A floor-standing machine of about 1.1 t rests on six levelling feet, and this part passes the load from each foot's M16 stud into the frame. The frame's bottom rail is steel box section, 40 wide with a 3 wall, and has an 18 hole in its underside on the foot's axis; a lock nut 24 across flats is tightened against the part from below. While the machine is being levelled it may stand on two feet, so allow 5.5 kN upward on one. It's indoors and dry, the frame is welded and painted, and we need 360 a year.

The rail's 3 wall would give an M16 thread only one and a half turns, so the thread needs a thicker piece. I take 12.7 plate in S235, which welds to the rail and gives six turns. At 5.5 kN the thread shears over about π × 13.8 × 12.7 / 2 = 275 mm², which is 20 MPa.

The foot pushes the pad up against the rail, so the welds only keep it in place. The pad is 40 wide like the rail, and nothing sticks out at the sides; its 60 length leaves plate at both ends of the thread. The outline is cut by laser with corner radii of 4, and the hole is drilled and tapped right through, so the stud can rise into the rail. The thread is masked when the frame is coated.

CAD program (build123d, mm):

```python
"""Foot pad."""

import math
from build123d import *

def pair(half, middle=0):
    return (middle - half, middle + half)


PLATE_13 = 12.7
CENTRE = ((0, 0),)
CUT = Mode.SUBTRACT
TUBE = 40
HALF = TUBE / 2
FOOT_PAD = 60


def across(axis, start, end):
    """The sketch plane from which a feature runs between two coordinates along an axis."""
    low, high = sorted((start, end))
    return {"x": Plane.YZ.offset(low), "y": Plane.XZ.offset(-high), "z": Plane.XY.offset(low)}[axis]


def outline(points):
    """A face through corners (u, v), or (u, v, radius) where they are rounded."""
    spots, corners, edges = [Vector(p[0], p[1]) for p in points], [], []
    for k, (point, here) in enumerate(zip(points, spots)):
        back, on = (spots[k - 1] - here).normalized(), (spots[(k + 1) % len(spots)] - here).normalized()
        if len(point) > 2 and point[2]:
            half = math.acos(back.dot(on)) / 2
            leg, crown = point[2] / math.tan(half), point[2] / math.sin(half) - point[2]
            corners.append((here + back * leg, here + (back + on).normalized() * crown, here + on * leg))
        else:
            corners.append((here,))
    for before, corner in zip(corners[-1:] + corners, corners):
        if (corner[0] - before[-1]).length > 1e-6:
            edges.append(Edge.make_line(before[-1], corner[0]))
        if len(corner) > 1:
            edges.append(Edge.make_three_point_arc(*corner))
    return Face(Wire(edges))


def oblong(u0, u1, v0, v1, radius=0):
    return outline([(u0, v0, radius), (u1, v0, radius), (u1, v1, radius), (u0, v1, radius)])


def prism(face, axis, start, end, mode=Mode.ADD):
    plane = across(axis, start, end)
    extrude(plane * face, abs(end - start), dir=plane.z_dir, mode=mode)


def rounds(d, axis, start, end, at=CENTRE, mode=Mode.ADD):
    with Locations(*[across(axis, start, end).location * Pos(*point) for point in at]):
        Cylinder(d / 2, abs(end - start), align=(Align.CENTER, Align.CENTER, Align.MIN), mode=mode)


def holes(d, axis, start, end, at=CENTRE):
    rounds(d, axis, start, end, at, CUT)


with BuildPart() as pad:
    prism(oblong(*pair(FOOT_PAD / 2), *pair(HALF), 4), "z", -PLATE_13, 0)
    holes(16, "z", -PLATE_13, 0)

result = pad.part
```
